When a small dumper's bed is down, its two rails rest on rubber buffers. A foot under the rail meets each buffer. Take the rail's underside and the front buffer's axis as the datum.

- The rail is rectangular tube, 38.1 mm wide with a 3 mm wall.
- Each buffer is 50 mm across. Its top lies 19 mm under the rail, and its axis stands 4 mm outboard of the rail's middle.
- The second buffer on the same rail stands 83 mm behind the first, and needs its own foot.
- Worst load on one foot: about 3.5 kN. That is a quarter of the 4.7 kN that the four buffers carry, doubled for bumps, plus the tip cylinder pulling down.
- Welded to the rail, outdoors, with 240 needed a year.

Without a foot the rubber would press on the middle of a 3 mm tube wall. A solid block as wide as the rail passes the load into the tube's two upright walls instead.

Flat bar of 38.1 × 19.05 mm fills the gap and matches the rail's width, so the only work is two saw cuts. S235 welds readily, and 3.5 kN is nothing to a solid block.

The ends are sawn at 35°. The lower face is then 50 mm long, the same as the buffer, while the upper face has 76 mm to weld along the rail. With the next foot 83 mm behind, the two upper faces stay nearly 7 mm apart. The slope also leaves no square end under the rail to catch on things as the bed comes down.

The part in build123d (millimetres):

```python
"""Bed foot, drawn about its middle, which lies 9.5 under the rail's underside.

x runs along the rail from the buffer's axis, y across from the rail's middle, z up.
"""

from math import radians, tan
from build123d import *

T19 = 19.05
RAIL = (38.1, 76.2, 3)
FOOT_LENGTH, FOOT_BEVEL = 63, 35


def outline(corners):
    """A face through corners (x, y) or (x, y, radius)."""
    with BuildSketch() as face:
        Polygon(*[corner[:2] for corner in corners], align=None)
        for corner in corners:
            if len(corner) > 2:
                fillet(face.vertices().sort_by_distance(corner[:2])[0], corner[2])
    return face.sketch


def plate(corners, thickness, plane=Plane.XY, mode=Mode.ADD):
    extrude(plane * outline(corners), thickness, dir=plane.z_dir, mode=mode)


half, slant = FOOT_LENGTH / 2, T19 / 2 * tan(radians(FOOT_BEVEL))
with BuildPart() as part:
    plate([(-half - slant, T19 / 2), (slant - half, -T19 / 2), (half - slant, -T19 / 2), (half + slant, T19 / 2)], RAIL[0], Plane.XZ.offset(-RAIL[0] / 2))

result = part.part
```
